The rotor of a hybrid stepper motor is built from toothed sheets, in segments on both sides of ring magnets. Sizes are from the shaft axis.
- 50 teeth; the segments before and behind each magnet must stand half a tooth pitch apart
- Stator: bore 68, teeth 1.7 wide, air gap 0.1
- Shaft: 24.97 across, one groove 4 wide with its floor 11 from the axis, the same for all segments
- Magnets: 60 outside, 25.2 bore
- Eight segments of 15.5 mm, bonded
- Run-out of the finished teeth: 0.01
- 20 N m in all
- About 1.5 million sheets a year, preferably of one kind

One sheet can serve both sides of a magnet if turning it over moves the teeth by half a pitch. I put the tab a quarter pitch, 1.8°, from the nearest tooth; turned over, that tooth lies 1.8° on the other side, and the difference is 3.6°.

The sheets are stamped from 0.5 mm M400-50A, 31 to a segment. The tab is 3.9 mm wide and reaches to 11.2 mm from the axis, so it enters the shaft's groove without touching the floor. The 25 mm bore does the centring. The tab's 0.1 mm of play lets a sheet turn about 0.23° either way, so two segments could stand almost 0.5° off their 3.6°; a comb in the tooth gaps must line them up while the adhesive cures.

Teeth are 1.7 mm wide like the stator's, about 0.4 of the pitch, and 1.4 mm deep once ground, with rounded roots. Four 5 mm stacking holes lie evenly about the tab's centreline, so they still line up in a turned sheet.

The outside is ground to 67.8 mm after bonding, since loose sheets could not hold 0.01 mm. Sheets stamped at that size would leave nothing to grind, so they are stamped at 68.0 mm, with 0.1 mm a side to come off. The tooth roots are set from the ground size, which makes the teeth 1.5 mm deep as stamped. The air gap too comes only with the grinding: at 68.0 mm the rotor would fill the stator's bore.

The model, in CadQuery:

```python
"""Rotor lamination."""

import math
import cadquery as cq

SHEET = 0.5
BORE_D = 68
TOOTH_W = 1.7
TOOTH_H = 1.4
TOOTH_ROOT_R = 0.4
AIR_GAP = 0.1
ROTOR_D = BORE_D - 2 * AIR_GAP  # as ground after bonding
GRIND_STOCK = 0.1  # a side, on the stamped sheet
ROTOR_TEETH = 50
ROTOR_BORE = 25
TAB = (3.9, 11.2)  # width, distance from the axis
STACKING_HOLES = (36, 5, 4)  # circle, diameter, count


def turned(x, y, degrees):
    c, s = math.cos(math.radians(degrees)), math.sin(math.radians(degrees))
    return x * c - y * s, x * s + y * c


def tooth_gap(pitch, face_r):
    """The gap between two teeth on the radius face_r, centred on the x axis."""
    def flank(angle, side, r):
        return turned(r, side * TOOTH_W / 2, angle)
    mouth, root = face_r + 0.8, face_r - TOOTH_H
    first, second = -pitch / 2, pitch / 2
    return (
        cq.Workplane("XY")
        .polyline([flank(first, 1, mouth), flank(second, -1, mouth), flank(second, -1, root), flank(first, 1, root)])
        .close()
        .extrude(SHEET)
        .edges("|Z and <X")
        .fillet(TOOTH_ROOT_R)
    )


def rotor_gaps():
    """The teeth stand a quarter pitch off the tab, so a sheet that is turned over is half a pitch on."""
    pitch = 360 / ROTOR_TEETH
    gap = tooth_gap(pitch, ROTOR_D / 2).val()
    return (
        cq.Workplane("XY")
        .polarArray(ROTOR_D / 2, 0.75 * pitch, 360, ROTOR_TEETH)
        .eachpoint(lambda loc: gap.translate(cq.Vector(-ROTOR_D / 2, 0, 0)).moved(loc))
    )


tab = (
    cq.Workplane("XY")
    .center(ROTOR_BORE / 2, 0)
    .rect(ROTOR_BORE - 2 * TAB[1], TAB[0])
    .extrude(SHEET)
    .edges("|Z")
    .fillet(TOOTH_ROOT_R)
)

sheet = (
    cq.Workplane("XY")
    .circle(ROTOR_D / 2 + GRIND_STOCK)
    .circle(ROTOR_BORE / 2)
    .extrude(SHEET)
    .cut(rotor_gaps())
    .union(tab)
)

stacking = (
    cq.Workplane("XY")
    .polarArray(STACKING_HOLES[0] / 2, 45, 360, STACKING_HOLES[2])
    .circle(STACKING_HOLES[1] / 2)
    .extrude(SHEET)
)

result = sheet.cut(stacking)
```
